Between a magnetic gripper and the steel sheet that it lifts sits a soft ring, which keeps metal off metal and sets the magnets' distance. Heights are from the sheet. The gripper's round boss, 39.6 mm across, reaches from 0.5 to 6 mm, with a groove of 37.6 mm diameter from 3.5 to 6 mm. Above 6 mm is the flat underside of a 50 mm square block. The magnets press the sheet against the ring with 80 to 150 N, and on the thinnest sheet every 0.1 mm of distance changes the pull by 2.6 N. The sheet is oily, and the ring must not cling to it after release. Operators should be able to change it by hand. It works at -10 to 60 °C for 5 million picks; 2,000 are needed a year.

The ring lies in oil all its life, so it is of fluororubber, 80 Shore A, pressed in a shut mould that parts at the back, away from the working face.

- It is 6 mm thick, so it stands 0.5 mm beyond the boss and the sheet meets only rubber.
- Outside it is 50 mm, the block's width, for the largest face. Less the edge radius and notches about 600 mm² touch, so 150 N presses with only 0.25 MPa and the squeeze stays small.
- The bore of 39 mm stretches by 0.6 mm over the boss. A lip of 37 mm, 2.5 mm high, fills the groove and holds the ring without glue, so it comes off by hand.
- Eight blunt vee notches, 1 mm deep and 2.4 mm wide at the face, let air and oil out so that the ring doesn't stick.

The part in CadQuery (millimetres):

```python
"""Bumper. Rubber ring that touches the sheet at z = 0; its thickness sets the holding force."""

import cadquery as cq

BUMPER_D, BUMPER_ID, BUMPER_H = 50, 39, 6
BUMPER_LIP_ID, BUMPER_LIP_H = 37, 2.5
BUMPER_EDGE_R = 0.5
NOTCH_COUNT, NOTCH_W, NOTCH_ROOT_W, NOTCH_H = 8, 2.4, 0.4, 1  # blunt vees

bumper = cq.Workplane("XY").circle(BUMPER_D / 2).extrude(BUMPER_H)
bumper = bumper.faces("<Z").edges().fillet(BUMPER_EDGE_R)
# the lip that lies in the boss's groove
bumper = bumper.cut(cq.Workplane("XY").circle(BUMPER_LIP_ID / 2).extrude(BUMPER_H))
bumper = bumper.cut(cq.Workplane("XY").circle(BUMPER_ID / 2).extrude(BUMPER_H - BUMPER_LIP_H))
# notches let air and oil out, so that the ring doesn't cling
notch = (
    cq.Workplane("XZ")
    .polyline([(-NOTCH_W / 2, 0), (NOTCH_W / 2, 0), (NOTCH_ROOT_W / 2, NOTCH_H), (-NOTCH_ROOT_W / 2, NOTCH_H)])
    .close()
    .extrude(BUMPER_D)
)
for k in range(NOTCH_COUNT):
    bumper = bumper.cut(notch.rotate((0, 0, 0), (0, 0, 1), k * 360 / NOTCH_COUNT))

result = bumper
```
